This open-topped case holds the electronics on the back of the hand in a data glove. Ten a year.

Datum: the flat top of the hand plate under it, z = 0; x toward the fingertips, y toward the thumb, in mm.
- Plate: three 2 mm countersunk screws at (13, -27.2), (8.2, 26.5), (47.5, 26.3).
- Circuit board: underside at z = 5.6, three 1.6 mm screws at (9, -23.5), (18.5, 26.5), (48.5, 3.5). Its parts and the wires over its plugs reach z = 16.5.
- Five elastic cords, 2.5 mm thick, slide along the plate's top, up to 0.95 mm proud of it. Their knots need 8 mm round spaces up to z = 4.4 at (23.5, 13), (11, 2), (11.5, -16.3), (18.5, -22.5), (14, 13.5).
- Five sensor leads with plugs fitted enter at z = 14.6 in 3.4 mm grommets. A single wire for the battery's level enters at the same height in a 2.2 mm grommet.
- A USB plug comes from -y at x = 32; the board's power socket sticks out toward -x at y = -35; a 5 mm lamp faces +x at y = -34.5, z = 13.
- A 2 mm lid lies on the rim, with a 1.4 mm deep lip inside the walls, and presses the grommets into place. A cable tie round lid, case and plate holds it down.

Sweat from below must not reach the board.

PETG, printed floor down, suits ten a year and an outline that follows the board. The walls are 1.6 mm, the floor 2 mm and the height 17 mm, which just clears the wires over the plugs.

Sweat decides the floor. The cords run in grooves on its underside, which leave 0.85 mm of floor over them. Over each knot stands a closed dome, 9.6 mm across, with a 0.8 mm skin and a top at z = 5.2, so it stays 0.4 mm under the board. The pockets' upper edges are chamfered by 1.8 mm, which helps them print without support.

Three 5 mm bosses carry the board at 5.6 mm. Their pilots are blind, 4.2 mm deep, so they open no path through the floor.

The leads arrive with their plugs on, so each sensor's entry is a notch open to the rim, 3.1 mm wide to squeeze its 3.4 mm grommet. The USB opening is 12 mm wide and also runs out to the rim.

The part in CadQuery (millimetres):

```python
"""Hand case. The plate's flat top, z = 0 in the brief, lies at z = 40 here; x and y are the same."""

import math
import cadquery as cq

ARCH_TOP, ARCH_FLAT, ARCH_R = 40, 12, 70
SADDLE_T = 3
LOBES, LOBE_R, NOSE_R = ((53.5, -15), (51, -23.5)), 3.4, 2.9  # where the ring finger's elastic cord and a thin cord that limits its stretch leave the plate, each under a round nose of the case
LANES = {"Index": ((23.5, 13), (37, 26), (52, 34)), "Middle": ((11, 2), (56, 9.5)), "Ring": ((11.5, -16.3), (57.2, -15)),
         "Little": ((18.5, -22.5), (35, -26), (46.5, -38)), "Thumb": ((14, 13.5), (14, 28), (14, 40.5))}
LANE_D = 2.9
LANE_SINK = 0.3
KNOT_POCKET, POCKET_CHAMFER, POCKET_SKIN = (8, 6.6), 1.8, 0.8
CASE = ((3, 33), (24, 33), (50, 31), (55, 19), (55, 0), (48.5, -27.5), (43.5, -29), (43.5, -44), (21, -44), (21, -31), (3, -31))
CASE_H = 17
CASE_WALL = 1.6
CASE_R = 2.5
FLOOR_T = 2
EDGE_BREAK = 0.4
LEDGE_X, LEDGE_OUT, LEDGE_DROP = (5.5, 15.3), 1.4, 0.8  # a ledge under the lid, on the little finger's side
CASE_SCREWS = ((13, -27.2), (8.2, 26.5), (47.5, 26.3))
BOARD_SCREWS, BOSS_D, BOSS_H = ((9, -23.5), (18.5, 26.5), (48.5, 3.5)), 5, 5.6
SCREW_CLEAR = 2.2
SINK_D = 3.8
SMALL_PILOT = 1.25
BOARD_PILOT_DEPTH = 4.2
BOARD_PLAY = 0.4
BOARD_Z = ARCH_TOP + BOSS_H
PIN_TAIL = 1  # all pins are cropped to this under the board
NANO_AT = (32.25, -20.2)
USB_NOTCH = (12, 7.5)
LAMP_Y = -34.5
LAMP_Z = 53
LAMP_D = 5
LAMP_RIM = (5.8, 1)
ENTRIES = {"Index": (2, 4), "Middle": (3, 4.8), "Ring": (4, 14), "Little": (4, 22), "Thumb": (0, 4.5), "Level": (0, 8.8)}
ENTRY_Z, LEAD_GROMMET, GROMMET_SQUEEZE = 54.6, (3.4, 1.9, 4.4), 0.3  # its waist, bore and rims
POWER_AT = (15.6, -35)
GROMMET_D = 2.2
LOW = (True, True, False)


def rounded_outline(points, radius, z, inset=0.0):
    outline = cq.Wire.makePolygon([cq.Vector(x, y, z) for x, y in points[::-1]], close=True)
    outline = outline.fillet2D(radius, outline.Vertices())
    if inset:
        outline = outline.offset2D(-inset)[0]
    return cq.Workplane("XY").add(outline).toPending()


def lane_point(x, y):
    """A place on a cord's lane, sunk square to the top of the saddle."""
    slope = math.asin(max(abs(y) - ARCH_FLAT, 0) / ARCH_R)
    return cq.Vector(
        x,
        y - LANE_SINK * math.copysign(math.sin(slope), y),
        ARCH_TOP - ARCH_R + (ARCH_R - LANE_SINK) * math.cos(slope),
    )


def lane(name):
    """What the case's floor leaves free for a digit's cord and its knot."""
    # only the first leg of a lane reaches up into the floor
    start, end = [lane_point(*at) for at in LANES[name][:2]]
    leg = end - start
    cord = cq.Workplane(cq.Plane(start, normal=leg.normalized())).circle(LANE_D / 2).extrude(leg.Length + LOBE_R)
    pocket = (
        cq.Workplane("XY", origin=(*LANES[name][0], ARCH_TOP - SADDLE_T + POCKET_SKIN))
        .circle(KNOT_POCKET[0] / 2)
        .extrude(KNOT_POCKET[1])
        .faces(">Z")
        .edges()
        .chamfer(POCKET_CHAMFER)
    )
    return pocket.union(cord)


def notch(wall, run, width):
    """A lead's way in through a wall of the case, open at the top."""
    p, q = cq.Vector(*CASE[wall]), cq.Vector(*CASE[(wall + 1) % len(CASE)])
    way = (q - p).normalized()
    at = p + way * run
    plane = cq.Plane(origin=(at.x, at.y, ENTRY_Z), xDir=(-way.x, -way.y, 0), normal=(-way.y, way.x, 0))
    return (
        cq.Workplane(plane)
        .moveTo(-width / 2, CASE_H)
        .lineTo(-width / 2, 0)
        .threePointArc((0, -width / 2), (width / 2, 0))
        .lineTo(width / 2, CASE_H)
        .close()
        .extrude(CASE_WALL + 0.2, both=True)
    )


floor = ARCH_TOP
case = rounded_outline(CASE, CASE_R, floor).extrude(CASE_H)
case = case.faces(">Z").edges().chamfer(EDGE_BREAK)  # the lid's seam

y, z = CASE[-1][1], floor + CASE_H - LEDGE_DROP
ledge = (
    cq.Workplane("YZ", origin=(LEDGE_X[0], 0, 0))
    .polyline([(y, z), (y - LEDGE_OUT, z), (y - LEDGE_OUT, z - LEDGE_DROP), (y, z - LEDGE_DROP - 2 * LEDGE_OUT)])
    .close()
    .extrude(LEDGE_X[1] - LEDGE_X[0])
)
case = case.union(ledge)
for at in LOBES:
    case = case.union(cq.Workplane("XY", origin=(*at, floor)).sphere(NOSE_R, angle1=0))

case = case.cut(rounded_outline(CASE, CASE_R, floor + FLOOR_T, CASE_WALL).extrude(CASE_H))

bosses = cq.Workplane("XY", origin=(0, 0, floor)).pushPoints(BOARD_SCREWS).circle(BOSS_D / 2).extrude(BOSS_H)
case = (
    case.union(bosses)
    .copyWorkplane(cq.Workplane("XY", origin=(0, 0, BOARD_Z)))
    .pushPoints(BOARD_SCREWS)
    .hole(SMALL_PILOT, BOARD_PILOT_DEPTH)
)

for name in LANES:  # domes over the knots
    case = case.union(
        cq.Workplane("XY", origin=(*LANES[name][0], floor))
        .circle(KNOT_POCKET[0] / 2 + POCKET_SKIN)
        .extrude(KNOT_POCKET[1] + 2 * POCKET_SKIN - SADDLE_T)
    )

case = (
    case.copyWorkplane(cq.Workplane("XY", origin=(0, 0, floor + FLOOR_T)))
    .pushPoints(CASE_SCREWS)
    .cskHole(SCREW_CLEAR, SINK_D, 90, FLOOR_T)
)

for name in LANES:
    case = case.cut(lane(name))

for name, (wall, run) in ENTRIES.items():
    case = case.cut(notch(wall, run, (LEAD_GROMMET[0] if name in LANES else GROMMET_D) - GROMMET_SQUEEZE))

# for the USB plug
case = case.cut(
    cq.Workplane("XY", origin=(NANO_AT[0], CASE[7][1], floor + CASE_H - USB_NOTCH[1]))
    .box(USB_NOTCH[0], 3 * CASE_WALL, USB_NOTCH[1], centered=LOW)
)
# for the board's tongue
case = case.cut(
    cq.Workplane("XY", origin=(CASE[8][0], POWER_AT[1], BOARD_Z - PIN_TAIL - BOARD_PLAY))
    .box(4 * CASE_WALL, 2 * (CASE[9][1] - POWER_AT[1]), CASE_H, centered=LOW)
)

lamp = cq.Workplane("YZ", origin=(CASE[6][0] - LAMP_RIM[1], LAMP_Y, LAMP_Z))
case = case.cut(lamp.circle(LAMP_RIM[0] / 2 + 0.05).extrude(2 * LAMP_RIM[1], combine=False))
case = case.cut(lamp.circle(LAMP_D / 2 - 0.2).extrude(CASE_WALL, both=True, combine=False))

result = case
```
